The mast of a manipulator has two upright cheeks, whose pivot pins end in washers and screw heads on the outside. Each cheek gets a smooth cover; this part is its face.

- Cheek: 145 mm wide, with a round top about the upper pivot, running 505 mm straight down from it.
- Screw heads stand up to 9.5 mm out from the cheek.
- A separate 2 mm strip, bent round the cheek with 1.5 mm of play, is welded behind this face and hangs the cover on the cheek's top.
- A post with an M6 thread ends 18 mm outside the cheek, on its centreline, 491 mm below the upper pivot.
- The cover must lift off for inspection.
- Operators lean on it.
- 400 a year.

The bent strip hangs on the cheek's round top and carries the cover, so the face only has to close it, hold it in place and take a lean. One screw holds it: a 6.6 mm hole at the post, near the bottom. Undo it and the cover lifts off upward.

The plate is 2 mm DC01, laser-cut. This matches the strip, so that the two weld without burning through the thinner one.

Its outline follows the strip's outside: 145 mm of cheek, 1.5 mm of play and 2 mm of strip on each side make 152 mm, with a 76 mm radius at the top. The edges then lie flush, and the seam can be dressed round before coating.

Resting on the post and on two stand-offs at its back, the plate stands 18 mm off the cheek and clears the screw heads by 8.5 mm. The post alone wouldn't keep it there once someone leans on the upper end, since the strip slides freely over the cheek's edge: 100 N at the upper pivot would put 100 x 0.491 = 49 Nm on the 2 mm sheet round the one screw, which would bend and let the face in by those 8.5 mm, onto the screw heads.

The stand-offs are 18 mm lengths of 16 x 2 mm steel tube, whose wall suits the sheet for welding; marks that the welds leave on the face are dressed with the seam. They sit level with the upper pivot, 45 mm to either side of it, rest on the cheek, clear of the washers, and lift off with the cover. The same 100 N then falls midway between them. Even a 50 mm wide strip of the sheet, taken alone over those 90 mm, sags by only 100 x 90³ / (48 x 210,000 x 33.3) = 0.2 mm. The plate is symmetrical about its centreline, so turned round it fits the other cheek too.

The model, in CadQuery:

```python
"""Cover plate."""

import cadquery as cq

CLEAR = {4: 4.5, 5: 5.5, 6: 6.6, 8: 9, 10: 11, 12: 13.5}            # ISO 273 medium
PIVOT_Z = 1775
CHEEK_FOOT = 1270
COVER_T = 2
COVER_W = 152
COVER_SCREW_Z = 1284
REST_D, REST_WALL, REST_L, REST_X = 16, 2, 18, 45                   # stand-offs of tube, which rest on the cheek beside the upper pivot


def round_topped(width):
    """The shape of a cheek, about the upper pivot, as a closed outline."""
    foot = CHEEK_FOOT - PIVOT_Z
    return (
        cq.Workplane("XY")
        .moveTo(-width / 2, foot)
        .lineTo(width / 2, foot)
        .lineTo(width / 2, 0)
        .threePointArc((0, width / 2), (-width / 2, 0))
        .close()
    )


plate = (
    round_topped(COVER_W)
    .extrude(COVER_T)
    .cut(
        cq.Workplane("XY")
        .center(0, COVER_SCREW_Z - PIVOT_Z)
        .circle(CLEAR[6] / 2)
        .extrude(COVER_T)
    )
)

# the stand-offs, welded to the back
rests = (
    cq.Workplane("XY")
    .pushPoints([(-REST_X, 0), (REST_X, 0)])
    .circle(REST_D / 2)
    .circle(REST_D / 2 - REST_WALL)
    .extrude(-REST_L)
)

result = plate.union(rests)
```
